The arm of a grinder stand swings 49 degrees in this piece, which also stops it at both ends. Datum: the table, below the pivot. The pivot axis is 47.5 mm up, on a ground pin of 9.96 mm. The arm's hub is 22.5 mm wide with a 2 mm washer on each side. A peg 6 mm wide stands 5.5 mm out of the arm's disc side, 18 to 30 mm from the pivot. It points 96 degrees up from forward when raised and 47 degrees when lowered. The table has two crosswise slots for M6 screws, 26.5 mm ahead of the pivot and 13 mm behind. The piece must shift along them and be squared by a few degrees. The peg presses with 660 N, and strikes with about 2.6 kN if the arm is let go. 20,000 a year, in grinding dust.

Two cheeks on one foot, folded from a single 4 mm sheet of S355, keep both pivot holes in one piece. A progressive die suits the volume. The holes are punched small and reamed to 10 mm in line after bending, because folding alone would not line them up for a ground pin.

The cheeks stand 26.8 mm apart: hub and washers take 26.5, and the rest is for paint. The cheek on the disc side has a notch whose two flanks catch the peg, so no separate stops are needed. The peg reaches about 3.3 mm into the 4 mm cheek. Reliefs keep the bends from tearing, but a 2.6 kN blow may yield the foot there: to be tested.

The foot has a round hole behind and a crosswise slot in front, 6.6 mm wide with 5 mm of travel each way. Over the 39.5 mm between the screws that squares the arm by up to 7 degrees.

The model, in CadQuery:

```python
"""Bracket."""

from math import acos, atan2, cos, degrees, dist, radians, sin
import cadquery as cq

M6_HOLE = 6.6
PIVOT_H = 47.5
SWING = 49  # until the gear head is just clear of the vise; a 125 mm disc stays above the bench
BRACKET_T, BRACKET_BEND_R = 4, 4  # its foot takes the arm's blow on the upper stop
BRACKET_GAP, CHEEK_W, CHEEK_SHOULDER, CHEEK_R = 26.8, 32, 37, 12.5  # the gap takes arm, thrust washers and paint
TOE_X, TOE_W, TAIL_X, FRONT_SCREW_X, ADJUST = 34, 35, -29, 26.5, 10
REAR_SCREW_X = -13  # a hexagon head, which a spanner reaches from behind
PEG_ANGLE = 96
PEG_W = 6
PEG_IN = 18
PEG_OUT = 30
HORN = 10
BORE = 10


def polar(centre, r, angle):
    return centre[0] + r * cos(radians(angle)), centre[1] + r * sin(radians(angle))


def facing(a, b):
    """The way that the outer tangent from circle a to circle b faces."""
    return degrees(atan2(b[1] - a[1], b[0] - a[0]) - acos((a[2] - b[2]) / dist(a[:2], b[:2])))


def rounded(*corners):
    """A polygon whose corners are (x, y) or (x, y, radius)."""
    points = [c[:2] for c in corners]
    outline = cq.Sketch().polygon(points + points[:1])
    for x, y, r in [c for c in corners if len(c) == 3]:
        outline = outline.vertices(cq.selectors.NearestToPointSelector((x, y, 0))).fillet(r).reset()
    return outline


def both_sides(half):
    """Corners with their mirror images about the x axis."""
    return half + [(c[0], -c[1], *c[2:]) for c in half[::-1]]


def channel(width, height, t, r):
    """The section of sheet bent to a U, standing on y = 0."""
    a, b = width / 2, width / 2 - t
    return rounded((-a, height), (-a, 0, r + t), (a, 0, r + t), (a, height), (b, height), (b, t, r), (-b, t, r), (-b, height))


BRACKET_W, FLOOR_W = BRACKET_GAP + 2 * BRACKET_T, BRACKET_GAP - 2 * BRACKET_BEND_R


def bracket_floor():
    """The bracket's foot, with a relief at each end of the bends."""
    a, b, neck, w = CHEEK_W / 2, CHEEK_W / 2 + BRACKET_T, (FLOOR_W - BRACKET_T) / 2, TOE_W / 2
    half = [(TOE_X, w, 3), (b, w, 1.5), (b, neck, 1.9), (a, neck, 1.9), (a, FLOOR_W / 2), (-a, FLOOR_W / 2), (-a, neck, 1.9), (-b, neck, 1.9), (-b, w, 1.5), (TAIL_X, w, 6)]
    return (
        cq.Workplane("XY")
        .placeSketch(rounded(*both_sides(half)))
        .extrude(BRACKET_T)
    )


def plain_cheek():
    """The near cheek above its bend."""
    a, root, r = CHEEK_W / 2, BRACKET_T + BRACKET_BEND_R, 10
    shoulder, pivot = (a - r, CHEEK_SHOULDER), (0, PIVOT_H)
    turn = facing((*shoulder, r), (*pivot, CHEEK_R))
    middle, end = polar(shoulder, r, turn / 2), polar(shoulder, r, turn)
    top = polar(pivot, CHEEK_R, turn)
    return (
        cq.Workplane("XZ", origin=(0, -BRACKET_GAP / 2, 0))
        .moveTo(-a, root)
        .lineTo(a, root)
        .lineTo(a, CHEEK_SHOULDER)
        .threePointArc(middle, end)
        .lineTo(*top)
        .threePointArc((0, PIVOT_H + CHEEK_R), (-top[0], top[1]))
        .lineTo(-end[0], end[1])
        .threePointArc((-middle[0], middle[1]), (-a, CHEEK_SHOULDER))
        .close()
        .extrude(BRACKET_T)
    )


def notched_cheek():
    """The far cheek above its bend. The flanks of its notch stop the arm at both ends of its swing."""
    a, root, w, down = CHEEK_W / 2, BRACKET_T + BRACKET_BEND_R, PEG_W / 2, PEG_ANGLE - SWING

    def at(turn, r, across, radius):
        return (*polar(polar((0, PIVOT_H), r, turn), across, turn + 90), radius)

    notch = [at(down, PEG_OUT, -w, 1), at(down, PEG_IN - 2, -w, BRACKET_T / 2), at(PEG_ANGLE, PEG_IN - 2, w, BRACKET_T / 2), at(PEG_ANGLE, PEG_OUT, w, 1)]
    side = rounded((-a, root), (a, root), (a, CHEEK_SHOULDER + 3, 5), at(down, PEG_OUT, -w - HORN, 3), *notch, (-a, notch[-1][1], 3))
    return (
        cq.Workplane("XZ", origin=(0, BRACKET_GAP / 2, 0))
        .placeSketch(side)
        .extrude(-BRACKET_T)
    )


bends = (
    cq.Workplane("YZ")
    .placeSketch(channel(BRACKET_W, CHEEK_SHOULDER / 2, BRACKET_T, BRACKET_BEND_R))
    .extrude(CHEEK_W / 2, both=True)
)
screw_holes = (
    cq.Workplane("XY")
    .center(FRONT_SCREW_X, 0)
    .slot2D(ADJUST + M6_HOLE, M6_HOLE, 90)
    .extrude(BRACKET_T)
    .union(cq.Workplane("XY").center(REAR_SCREW_X, 0).circle(M6_HOLE / 2).extrude(BRACKET_T))
)
bore = cq.Workplane("XZ", origin=(0, 0, PIVOT_H)).circle(BORE / 2).extrude(BRACKET_W, both=True)

result = (
    bends
    .union(bracket_floor())
    .union(plain_cheek())
    .union(notched_cheek())
    .cut(screw_holes)
    .cut(bore)
)
```
